- Carries two idler sprockets side by side at the head of a hoist, where its chains turn down to the counterweight.
- Datum: the axle's middle.
- Sprockets: inner races of 16 bore and 24 long, centred at ±14. They have their own ball bearings, so the races stand still.
- Supports: two upright plates, 15 thick, with 16 mm bores and inner faces at ±26.
- Load: 1.2 kN from each sprocket, or 2.4 kN from one if the other chain goes slack.
- The supports go on from both ends after the sprockets. Nothing may work loose sideways.
- Quantity: 30 a year.

With one chain slack, 2.4 kN acts 19.5 mm from the middle of one support, on a span of 67. That bends the axle with 33 N m. At 15.97 diameter the stress is about 83 N/mm², which C45 carries easily.

The shape locates everything without rings or screws. A collar, 22 in diameter and 4 wide, stands in the middle and fills the gap between the races. Each race is then held between collar and support, and the races hold the axle in turn.

The axle is 82 long, flush with the outer faces of the supports. It is turned from bar and blackened, which hardly changes the fit. The ends taper to 14 over 1 mm, so that races and supports slide on.

The part in CadQuery (millimetres):

```python
"""Idler axle."""

import cadquery as cq

CHEEK_T = 15
CHEEK_Y = 26


def turned(*profile):
    """A round piece about z from the corners (diameter, z) of its section."""
    return (
        cq.Workplane("XZ")
        .polyline([(d / 2, z) for d, z in profile])
        .close()
        .revolve(360, (0, 0), (0, 1))
    )


AXLE_END = CHEEK_Y + CHEEK_T
IDLER_AXLE = [(14, -AXLE_END), (15.97, 1 - AXLE_END), (15.97, -2), (22, -2), (22, 2), (15.97, 2), (15.97, AXLE_END - 1), (14, AXLE_END)]

result = turned((0, -AXLE_END), *IDLER_AXLE, (0, AXLE_END))
```
